- One of two hangers on the rear of a 2.74 kg rack power unit.
- Datum: the unit's rear face, peg axis; mm.
- Hangs in a keyhole of the rack: round 26, slot 13, sheet 2 thick. It enters the round, then drops down the slot.
- Fixed to an M4 thread in the rear face, usable to 3.5 deep.
- An earth screw elsewhere on that face stands 5.0 high with its lug and must not touch the rack.
- The rack's sheet may lie at most 8 from the rear face.
- Loads: the unit's whole weight, 27 N, down the slot; 70 N straight out of the keyhole when a plug is pulled.
- Slides on painted sheet without scratching through it. -5 to 45 °C.
- 10,000 a year.

A turned metal peg would carry the load easily but would scrape the rack's paint. Moulded PA6 slides kindly, and at 10,000 a year a mould with two slides for the neck is reasonable.

The shoulder, 18 mm in diameter, is wider than the slot and holds the unit 5.5 mm off the sheet, 0.5 more than the earth screw needs. The neck is 12 mm in diameter and 2.5 long, for a 13 mm slot in 2 mm sheet. The head is 24 mm, so it passes the round with 1 mm a side and overlaps the slot by 5.5 mm a side against the 70 N. Its face tapers to 16 mm to find the hole.

An M4 × 12 pan-head screw sits in a recess, 8.5 mm above the rear face, and reaches the full 3.5 mm of depth. The peg's head is 4 mm high, which makes the recess 3.5 mm deep; the screw's head is up to 3.1 mm high, so it lies at least 0.4 mm below the face. With a peg head of 3.5 mm the recess would be only 3.0 mm deep, and the steel could stand 0.1 mm proud of the nylon and scrape the paint while the peg finds its hole. The shoulder is cored from below by a ring groove, which leaves 2 mm under its face and keeps thick nylon from sinking.

The part in FreeCAD (millimetres):

```python
"""Peg."""

import math

import FreeCAD as App
import Part
from FreeCAD import Vector

PEG_D, PEG_FACE, PEG_HEAD = 24, 16, 4  # the head is high enough to sink the steel screw below its face
SHOULDER_D, SHOULDER_H, NECK_D, NECK_H, NECK_TAPER, PEG_SEAT = 18, 5.5, 12, 2.5, 0.15, 8.5  # the shoulder keeps the earth screw off the rack
PLATE = 2


def turned(points):
    wire = Part.makePolygon([Vector(r, 0, z) for r, z in points + points[:1]])
    return Part.Face(wire).revolve(Vector(0, 0, 0), Vector(0, 0, 1), 360)


under = SHOULDER_H + NECK_H
peg = turned([
    (2.3, 0), (SHOULDER_D / 2 - 0.1, 0), (SHOULDER_D / 2, SHOULDER_H - NECK_TAPER),
    (NECK_D / 2, SHOULDER_H), (NECK_D / 2, under), (PEG_D / 2, under + NECK_TAPER),
    (PEG_D / 2 - 0.05, under + 1.5), (PEG_FACE / 2, under + PEG_HEAD),
    (4.35, under + PEG_HEAD), (4.3, PEG_SEAT), (2.2, PEG_SEAT),
])
neck_edges = [
    e for e in peg.Edges
    if isinstance(e.Curve, Part.Circle) and abs(e.Curve.Radius - NECK_D / 2) < 1e-4
]
peg = peg.makeFillet(0.4, neck_edges)

# the shoulder is cored
core_h = SHOULDER_H - PLATE
draft = core_h / math.tan(math.radians(88))
core = turned([
    (NECK_D / 2 - 1, 0), (NECK_D / 2 + 1, 0),
    (NECK_D / 2 + 1 - draft, core_h), (NECK_D / 2 - 1 + draft, core_h),
])

result = peg.cut(core)
Part.show(result)
```
